This cover closes the top of a small camera drone over its electronics, satellite receiver and aerials, outdoors from -10 to 40 °C, and a hand that grips it may lift the whole 7 N drone; 500,000 are needed a year. With x sideways and y toward the tail from the hull's centre, and z from the ground, it meets the frame on a plane at z = 82 that rises 4 degrees toward the nose, on an outline 162 mm long, 90 mm wide at y = -49 and 70 mm wide from y = 39 to 60. The frame has 4.6 mm sockets with 1.2 mm floors, through which 2 x 6 mm tapping screws come from below, at (±22, -33.5, 84.7) and (±11, 63, 77); 8.6 mm vision sensors lie with their axes in the seam at (±26.5, -72.5) and (±29, 75), pointing outward at 48 degrees to the x axis; and the contents reach z = 93.5 at the middle of the nose and 91.4 at (-30.5, -13).

The cover must let radio through, take a hand's grip and follow a curved outline, so it is a PC-ABS moulding with a 1.2 mm wall. The skin rises 12.5 mm from the seam to a flat top, which clears the contents, and its slopes let it leave the mould without slides.

Four teardrop swellings of 7.5 mm radius house the sensors. Their 8.7 mm bores lie with their axes in the seam, so the cover forms only the upper half of each and nothing is undercut.

Four 4.4 mm bosses hang from the roof into the frame's sockets and locate the cover. Their 1.7 mm pilot holes are 10.8 mm deep in the front bosses and 9 mm in the rear ones, so the screws don't bottom, and no screw shows on top. Holes of 8 mm would do for the screws, but above them the bosses would be solid, about 4.6 mm across where they meet the 1.2 mm roof, and would leave sink marks in the top. The deeper holes run nearly to the skin, and the top has a fine texture to hide the fainter sink that the remaining 1.6 mm ring leaves.

The model, in FreeCAD:

```python
"""Top cover."""

import math

import FreeCAD as App
import Part
from FreeCAD import Vector

X, Y, Z = Vector(1, 0, 0), Vector(0, 1, 0), Vector(0, 0, 1)
SIDES = (1, -1)  # the nose points to -y, so +x is the aircraft's left
WALL = 1.2
DRAFT = 0.6
FAR = 400
PILOT_D = 1.7
FRONT_PILOT, REAR_PILOT = 10.8, 9  # depths; they run nearly to the skin, which would sink over solid bosses
BOSS_D = 4.4
ROOF_Z = 83
RIM_Z = 82
RIM_SLOPE = math.tan(math.radians(4))  # the seam under the top cover rises toward the nose
RIM_PLAN = [(0, -81), (17, -81), (24, -79), (31, -72), (34, -66), (38, -61), (45, -55), (45, -43), (42.5, -35), (41, -26), (40, -10), (39, 14), (35, 28), (35, 50), (35, 70), (31, 78), (24, 81), (0, 81)]
PANEL_PLAN = [(0, -57), (10, -57), (15, -56), (19, -53), (21, -49), (22, -45), (22, -40), (22, -34), (22, -28), (22, -20), (22, -10), (22, 6), (21, 16), (20, 26), (19, 34), (16, 38), (12, 39), (0, 39)]
CROWN = [(0, 0, 0), (0.07, 4.3, 25), (0.27, 8.3, 55), (0.6, 11.3, 78), (1, 12.5, 90)]  # share of the way from rim to top panel, height, slope of the normal
POD_R, POD_TAIL = 7.5, 17
PODS = [(26.5, -72.5, -48), (29, 75, 48)]  # x, y and heading of the vision sensors
EYE_D = 8.6
COVER_SCREWS = [Vector(s * x, y, z) for x, y, z in ((22, -33.5, ROOF_Z + WALL + 0.5), (11, 63, 77)) for s in SIDES]


def rim_z(y):
    return RIM_Z - y * RIM_SLOPE


def peg(at, d, length, draft=DRAFT):
    """A boss or core pin, d across where it starts; it narrows from there, or widens if draft is negative."""
    return Part.makeCone(d / 2, d / 2 - length * math.tan(math.radians(draft)), length, at)


def curve(poles, degree=2):
    spans = len(poles) - degree
    spline = Part.BSplineCurve()
    mults = [degree + 1] + [1] * (spans - 1) + [degree + 1]
    spline.buildFromPolesMultsKnots(poles, mults, list(range(spans + 1)), False, degree)
    return spline.toShape()


def blend(first, second, share):
    return [Vector(*a) + (Vector(*b) - Vector(*a)) * share for a, b in zip(first, second)]


def plan(points, z, slope, inset=0.0):
    """A fuselage outline over the control points of its +x half, on a plane that falls toward the tail."""
    normals = [Y, *(Z.cross(b - a).normalize() for a, b in zip(points, points[1:])), Y * -1]
    poles = [p + (m + n) * (inset / (1 + m.dot(n))) for p, m, n in zip(points, normals, normals[1:])]
    return Part.Wire([curve([Vector(side * p.x, p.y, z - p.y * slope) for p in poles[::side]]) for side in SIDES])


def crown(inset=0.0):
    """The top cover's skin, or the room that lies inset under it."""
    levels = [(-0.002, -1 - inset, 0), *CROWN[1:]]
    outlines = [plan(blend(RIM_PLAN, PANEL_PLAN, share), RIM_Z + h - inset * math.sin(math.radians(a)), RIM_SLOPE, inset * math.cos(math.radians(a))) for share, h, a in levels]
    return Part.makeLoft(outlines, True, False, False, 8)


def over_rim():
    space = Part.makeBox(2 * FAR, 2 * FAR, FAR, Vector(-FAR, -FAR, 0))
    tilt = App.Rotation(X, -math.degrees(math.atan(RIM_SLOPE)))
    return space.transformed(App.Placement(Vector(0, 0, RIM_Z), tilt).toMatrix())


EYES = [
    App.Placement(
        Vector(s * x, y, rim_z(y)),
        App.Rotation(Z, 90 + s * (heading - 90)) * App.Rotation(Y, math.degrees(math.atan(RIM_SLOPE * math.sin(math.radians(heading)))) + 90),
    )
    for x, y, heading in PODS
    for s in SIDES
]


def pods(inset=0.0):
    """The four teardrop swellings that house the vision sensors."""
    r = POD_R - inset
    tail = inset - POD_TAIL
    nose = Part.Arc(Vector(0, r, 0), Vector(0, r * math.sqrt(0.5), -r * math.sqrt(0.5)), Vector(0, 0, -r))
    flank = Part.BezierCurve()
    flank.setPoles([Vector(0, 0, -r), Vector(0, -POD_TAIL / 3, -r), Vector(0, tail, -r / 2), Vector(0, tail, 0)])
    axis = Part.LineSegment(Vector(0, tail, 0), Vector(0, r, 0))
    profile = Part.Face(Part.Wire([nose.toShape(), flank.toShape(), axis.toShape()]))
    drop = profile.revolve(Vector(0, 0, 0), Y, 360)
    return [
        drop.transformed(App.Placement(Vector(s * x, y, rim_z(y) + 0.1), App.Rotation(Z, 180 if y < 0 else 0)).toMatrix())
        for x, y, _ in PODS
        for s in SIDES
    ]


def eye_bores():
    bore = Part.makeCylinder((EYE_D + 0.1) / 2, POD_R + 0.2)
    return [bore.transformed(eye.toMatrix()) for eye in EYES]


def make_top_cover():
    cover = crown()  # its top has a fine texture
    cover = cover.fuse(pods())
    cover = cover.common(over_rim())
    cover = cover.cut(crown(WALL))
    cover = cover.cut(pods(WALL))
    cover = cover.cut(eye_bores())
    # the bosses end halfway through the skin
    core = crown(WALL / 2)
    cover = cover.fuse([peg(at, BOSS_D, 20, draft=-DRAFT).common(core) for at in COVER_SCREWS])
    return cover.cut([peg(at, PILOT_D, FRONT_PILOT if at.y < 0 else REAR_PILOT) for at in COVER_SCREWS])


result = make_top_cover()
Part.show(result)
```
